A floor-cleaning robot needs a grippy tyre for each of its two drive wheels. The hub is a drum 61 mm across and 18 mm wide, with a ring bead 3 mm wide and 0.6 mm high round its middle, and six lengthwise ribs of 2 mm diameter centred at a radius of 30.3 mm, evenly spaced. The axle runs 34 mm above the floor. The housing round the wheel has a radius of 36.6 mm, and side walls leave 21 mm. Each wheel carries about 10 N, drives with 0.15 N m and stalls at 0.6 N m, on hard floor, rugs and door sills, sometimes wet. Yearly need: 120,000.

The axle's height fixes the outside at 68 mm. I mould the tyre in TPU, which grips, wears well and stretches enough to go over the hub's bead. The bore is 60.3 mm, so the tyre sits on the 61 mm drum with about 1% of stretch.

Stretch alone shouldn't carry the stall torque, so six grooves take the hub's ribs: 600 / 31 / 6 is about 3 N on each. A groove round the middle takes the bead and keeps the tyre from walking sideways. The band is 2.45 mm thick and still has 1.3 mm over the ribs.

The tread stands 1.4 mm high, in 26 pitches of a chevron between two slanted blocks, which gives edges to catch a sill. These blocks need a ring of slides that draw outward. The shallow inner groove needs none, since the soft tyre strips off its core.

CAD program (build123d, mm):

```python
"""Tyre. A band with a row of chevrons between two rows of slanted blocks; it is stretched over the hub, its keys and its bead."""

from math import cos, radians, sin
from build123d import *

L, R = SIDES = (-1, 1)
TYRE_D = 68
TYRE_W = 18
HUB_D = 61
TREADS = 26
TYRE_KEYS, KEY_R = 6, HUB_D / 2 - 0.2
TYRE_BORE, TYRE_BEAD = HUB_D - 0.7, (3, 0.6)                     # a bead round the hub, its width and height, keeps the tyre from walking off


def polar(r, angle, at=(0, 0)):
    return at[0] + r * cos(radians(angle)), at[1] + r * sin(radians(angle))


def discs(points, d, bore=0):
    with BuildSketch() as s:
        with Locations(*points):
            Circle(d / 2)
            if bore:
                Circle(bore / 2, mode=Mode.SUBTRACT)
    return s.sketch


def disc(d, bore=0):
    return discs([(0, 0)], d, bore)


def outline(points, r=0, grow=0):
    turn = sum(a[0] * b[1] - b[0] * a[1] for a, b in zip(points, [*points[1:], points[0]]))
    with BuildSketch() as s:
        Polygon(*(points if turn > 0 else points[::-1]), align=None)
        if grow:
            offset(amount=grow, kind=Kind.INTERSECTION)
        if r:
            fillet(s.vertices(), r)
    return s.sketch


def joined(*sketches, less=(), within=None):
    with BuildSketch() as s:
        for sketch in sketches:
            add(sketch)
        for sketch in less:
            add(sketch, mode=Mode.SUBTRACT)
        if within:
            add(within, mode=Mode.INTERSECT)
    return s.sketch


def prisms(sketch, z0, z1, angle=0, on=Plane.XY):
    """The sketch at depth z0 of the plane, extruded to z1 and narrowing that way by the draft angle."""
    solids = []
    for face in sketch.faces():
        solid = Solid.extrude(face.moved(Pos(0, 0, z0)), (0, 0, z1 - z0))
        if angle:
            sides = [f for f in solid.faces() if abs(f.normal_at().Z) < 0.5]
            solid = solid.draft(sides, Plane((0, 0, z0), z_dir=(0, 0, z1 - z0)), angle)
        solids.append(solid.moved(Location(on)))
    return solids


def pad(sketch, z0, z1, angle=0, on=Plane.XY):
    add(prisms(sketch, z0, z1, angle, on))


def pocket(sketch, z0, z1, angle=0, on=Plane.XY):
    add(prisms(sketch, z0, z1, angle, on), mode=Mode.SUBTRACT)


def turned(profile, at=(0, 0), mode=Mode.ADD, span=None):
    """Revolves a profile of (radius, z); span gives the two angles from -y between which it runs."""
    a0, a1 = span or (0, 360)
    section = Pos(*at) * Rot(0, 0, a0 - 90) * Location(Plane.XZ) * outline(profile).face()
    revolve(section, Axis((*at, 0), (0, 0, 1)), a1 - a0, mode=mode)


def tyre_bead(r, z):
    """The section of the hub's bead and of its groove in the tyre, standing on that radius."""
    half, high = TYRE_BEAD[0] / 2, TYRE_BEAD[1]
    return [(r, z - half), (r + high, z - half + high), (r + high, z + half - high), (r, z + half)]


half, base = TYRE_W / 2, TYRE_D / 2 - 1.4
chevron = outline([(1.2, -3.4), (3.6, 0), (1.2, 3.4), (-3.4, 3.4), (-1.2, 0), (-3.4, -3.4)])
blocks = [outline([(0.8, s * 4.4), (6.6, s * 4.4), (5, s * half), (-0.8, s * half)]) for s in SIDES]
with BuildPart() as tread:
    pad(joined(chevron, *blocks), base - 1.5, TYRE_D / 2 + 1, on=Plane.YZ)
    add(prisms(disc(TYRE_D, HUB_D + 1), -half, half), mode=Mode.INTERSECT)
with BuildPart() as p:
    pad(disc(2 * base, TYRE_BORE), -half, half)
    with PolarLocations(0, TREADS):
        add(tread.part)
    pocket(discs([polar(KEY_R, 90 + 360 * k / TYRE_KEYS) for k in range(TYRE_KEYS)], 2), -half, half)
    turned(tyre_bead(TYRE_BORE / 2, 0), mode=Mode.SUBTRACT)

result = p.part
```
